On a foam drone with its propeller at the back, this piece ties the upright motor wall to the top of the foam trailing edge. From the middle of the wall's front face, the foam begins 14.5 mm ahead and has a flat recess 59 mm wide that ends 38 mm ahead, with 3.5 mm corner radii. The wall is 41 mm wide and 6.5 mm thick, with a notch 3 mm deep in each side at this level; two upright braces, 3 mm thick and centred 19 mm to either side, each drop a tab into this piece from 17 to 27 mm ahead. The motor pushes forward with about 7 N, and a hard landing puts 14 N on it, 20 mm behind the wall. The yearly need is 100.

The job is to spread the motor's loads over soft foam and to hold the wall square while the glue sets. A flat piece of 3 mm birch plywood does both, and laser cutting gives it all its joints in one pass.

The front part is 58 mm wide and laps the foam by 23 mm in the middle and by more at the sides, where the wing's edge sweeps back, for about 1,300 mm² of glue. Its corners have a 4 mm radius, to clear those of the recess. Behind the foam it narrows to the wall's 41 mm.

Two prongs reach back through the wall's notches and end flush with its rear face. The gap between them is 35.3 mm for 35 mm of wall, and thrust presses the wall against the shoulder there, so the glue isn't alone. The slots for the braces are 3.3 × 10.3 mm, with the same 0.3 mm of play. Two 10 mm holes lie between them.

CAD program (build123d, mm):

```python
"""Mount plate."""

from build123d import *

PLY, WALL_T = 3, 6.5
WALL_Y = -366
WALL_W = 41
NOTCH_W = 3
PLATE_W, PLATE_Y, PLATE_R, PLATE_WINDOW = 58, (-352, -322), 4, 10
GUSSET_TAB = 10
GUSSET_TAB_AT = 17
KEEL_Y, KEEL_NOSE = -262, 24  # only for a similar plate under the foam, which runs on forward; unused while keel is False
TAB_PLAY = 0.3
WALL_FRONT = WALL_Y + WALL_T
keel = False

back, front = (y - WALL_FRONT for y in PLATE_Y)
with BuildPart() as plate:
    with BuildSketch():
        with Locations((0, (back + front) / 2)):
            RectangleRounded(PLATE_W, front - back, PLATE_R)
        with Locations((0, (back - WALL_T) / 2)):
            Rectangle(WALL_W, back + WALL_T)
        with Locations((0, -WALL_T)):
            Rectangle(WALL_W - 2 * NOTCH_W + TAB_PLAY, 2 * WALL_T, mode=Mode.SUBTRACT)
        if keel:
            root, nose = front - PLATE_R, KEEL_Y - WALL_FRONT
            Polygon((-PLATE_W / 2, root), (PLATE_W / 2, root), (KEEL_NOSE / 2, nose), (-KEEL_NOSE / 2, nose), align=None)
        else:
            with Locations((0, GUSSET_TAB_AT + GUSSET_TAB / 2)):
                with GridLocations(WALL_W - PLY, 1, 2, 1):
                    Rectangle(PLY + TAB_PLAY, GUSSET_TAB + TAB_PLAY, mode=Mode.SUBTRACT)
                with GridLocations(1.5 * PLATE_WINDOW, 1, 2, 1):
                    Circle(PLATE_WINDOW / 2, mode=Mode.SUBTRACT)
    extrude(amount=PLY)

result = plate.part
```
